- Job: front, top and back of the cab on a robot car's lift-off cover. It also stops the cover sliding 6 mm rearward, which would free it from the chassis; a finger must release it.
- Coordinates in mm from the deck and centre line, y rearward.
- Cover sides, 1.5 mm card, 88 over their outsides: their edges rise upright at y 31.5, arch at radius 58.5 to z 83.1 at y 69.4, curl down at radius 18.5 and drop at y 111.5. A tab 12 long stands 1.5 above each edge at the crown.
- Bonnet: two 25° slopes that would meet at z 60.5 but for the ridge's rounding, notch 20.4 wide at y 30.
- Glue flaps, 12 × 36, lie against the inside of the cab's back.
- Chassis: slot 19 wide, y 125.4 to 130.9, 3 deep.
- The car is picked up here: 6.4 N.
- Pupils glue and paint it. Yearly need: 3,000.

One strip can follow the whole edge of the sides, so front, roof and back are a single die-cut piece of 1.5 mm card, 88 mm wide. It is creased at the brow and curled over a form to radius 60 for the arch and 20 at the rear.

Notches 12.4 mm long at the crown take the sides' tabs and fix the strip fore and aft. The front's lower edge follows the bonnet's slopes, and a 20 mm tongue goes down through the ridge notch to z 46. The back lies on the glue flaps, and a bead of white glue inside joins the strip to the sides' edges; with the flaps alone, the front could lift out of its notch. The lifting load passes through these glued seams, so it needs a test.

The strip's end is the latch: a tongue 16 mm wide, creased 8 mm above the deck and sloping rearward. The crease springs it 2.5 mm down into the chassis slot, where its tip butts on the rear wall. A gap of 3 mm on each side lets it move, and a finger lifts it.

CAD program (CadQuery, mm):

```python
"""Roof. Front, arched roof and back of the cab: one strip, which starts astride the bonnet and ends in the latch."""

import math
import cadquery as cq

CARD = 1.5
FOLD_R = 2 * CARD  # outside of a crease
BODY_W = 88
EAVE_Z, BONNET_SLOPE = 40, 25
CAB_FRONT, CAB_BACK, BROW_Z = 30, 113, 70
ROOF_R, ROOF_BACK_R = 60, 20  # the roof is one arch, which springs from the brow's crease and curls down into the back
BROW_SLOPE, BACK_SLOPE = 38, 33  # at the two ends of the arch
ROOF_LAND = 1.6  # flat between crease and arch
ROOF_TAB = 12  # of each side, flush in the crown
CUT_R = 0.5
RULE_GAP = 3
TAB_PLAY = 0.4
TONGUE_W, TONGUE_Z = 20, 46  # of the cab's front, which goes down through a notch in the bonnet's ridge
HOOK_LEAD = 2
LATCH_W, LATCH_Z, LATCH_ANGLE, LATCH_DROP = 16, 8, 60, 2.5  # tongue of the cab's back, which falls into the plate and bars the way back
SIDE_X = BODY_W / 2
RIDGE_Z = EAVE_Z + SIDE_X * math.tan(math.radians(BONNET_SLOPE))
BROW_RUN = FOLD_R * math.tan(math.radians(90 - BROW_SLOPE) / 2) + ROOF_LAND  # from the brow's corner to the arch
ROOF_Y = CAB_FRONT + BROW_RUN * math.cos(math.radians(BROW_SLOPE)) + ROOF_R * math.sin(math.radians(BROW_SLOPE))  # axis of the arch
ROOF_Z = BROW_Z + BROW_RUN * math.sin(math.radians(BROW_SLOPE)) + ROOF_R * (1 - math.cos(math.radians(BROW_SLOPE)))  # its crown
ROOF_MID = ROOF_R - CARD / 2
LATCH_TIP = CAB_BACK - CARD + (LATCH_Z + LATCH_DROP) * math.tan(math.radians(LATCH_ANGLE))  # y of its underside at its end


def polar(radius, degrees):
    return radius * math.cos(math.radians(degrees)), radius * math.sin(math.radians(degrees))


def rounded(corners):
    """A face from corners (u, v, radius)."""
    outline = cq.Wire.makePolygon([cq.Vector(u, v, 0) for u, v, _ in corners], close=True)
    sketch = cq.Sketch().face(outline)
    for u, v, radius in corners:
        if radius:
            sketch = sketch.vertices(cq.selectors.NearestToPointSelector((u, v, 0))).fillet(radius).reset()
    return sketch


def inside(corners):
    """The inner face of a strip of card whose outer face runs clockwise through corners (u, v, radius)."""
    ways = [(cq.Vector(*b[:2]) - cq.Vector(*a[:2])).normalized() for a, b in zip(corners, corners[1:])]
    normals = [cq.Vector(w.y, -w.x) for w in ways]
    shifts = [(a + b) * (CARD / (1 + a.dot(b))) for a, b in zip(normals[:1] + normals, normals + normals[-1:])]
    return [(u + s.x, v + s.y, max(radius - CARD, 0)) for (u, v, radius), s in zip(corners, shifts)]


def folded(corners):
    """The section of a folded strip of card."""
    return rounded(corners + inside(corners)[::-1])


def roof_section():
    """Outer face (y, z) of the roof strip: up the front, over the arch and down the back. Each curve is given by the corner of its tangents."""
    run, rise = polar(BROW_RUN + ROOF_R * math.tan(math.radians(BROW_SLOPE + BACK_SLOPE) / 2), BROW_SLOPE)
    y, z = CAB_FRONT + run, BROW_Z + rise
    shoulder = z - (CAB_BACK - y) * math.tan(math.radians(BACK_SLOPE))
    return [(CAB_FRONT, EAVE_Z, 0), (CAB_FRONT, BROW_Z, FOLD_R), (y, z, ROOF_R), (CAB_BACK, shoulder, ROOF_BACK_R), (CAB_BACK, 0, 0)]


def crown(length, inner, outer):
    """So much of the roof's arch, about its crown."""
    half = math.degrees(length / 2 / ROOF_MID)
    return (
        cq.Workplane("YZ", origin=(SIDE_X, ROOF_Y, ROOF_Z - ROOF_R))
        .moveTo(*polar(inner, 90 + half))
        .threePointArc((0, inner), polar(inner, 90 - half))
        .lineTo(*polar(outer, 90 - half))
        .threePointArc((0, outer), polar(outer, 90 + half))
        .close()
    )


def latch_section():
    """Underside (y, z) of the latch, from its tip up into the cab's back. Its crease springs it down; a finger lifts it to free the shell."""
    return [(LATCH_TIP, -LATCH_DROP, 0), (CAB_BACK - CARD, LATCH_Z, FOLD_R), (CAB_BACK - CARD, LATCH_Z + FOLD_R, 0)]


def front_foot():
    """Half of the lower edge (x, z) of the cab's front, from its tongue out along the bonnet's slope."""
    x = TONGUE_W / 2
    return [(x - HOOK_LEAD, TONGUE_Z, CUT_R), (x, TONGUE_Z + HOOK_LEAD, CUT_R), (x, RIDGE_Z - x * math.tan(math.radians(BONNET_SLOPE)), 0), (SIDE_X, EAVE_Z, 0)]


roof = cq.Workplane("YZ").placeSketch(folded(roof_section())).extrude(SIDE_X, both=True)

# notches for the sides' tabs
notch = crown(ROOF_TAB + TAB_PLAY, ROOF_R - 2 * CARD, ROOF_R + CARD).extrude(CARD, both=True)
roof = roof.cut(notch).cut(notch.translate((-2 * SIDE_X, 0, 0)))

foot = rounded(front_foot() + [(-x, z, r) for x, z, r in front_foot()[::-1]])
roof = roof.cut(cq.Workplane("XZ", origin=(0, CAB_FRONT, 0)).placeSketch(foot).extrude(-CARD))

# the latch hangs in a notch
roof = roof.cut(
    cq.Workplane("XZ", origin=(0, CAB_BACK, 0))
    .rect(LATCH_W + 2 * RULE_GAP, 2 * (LATCH_Z + FOLD_R))
    .extrude(CARD)
)
latch = cq.Workplane("YZ").placeSketch(folded(latch_section())).extrude(LATCH_W / 2, both=True)

result = roof.union(latch)
```
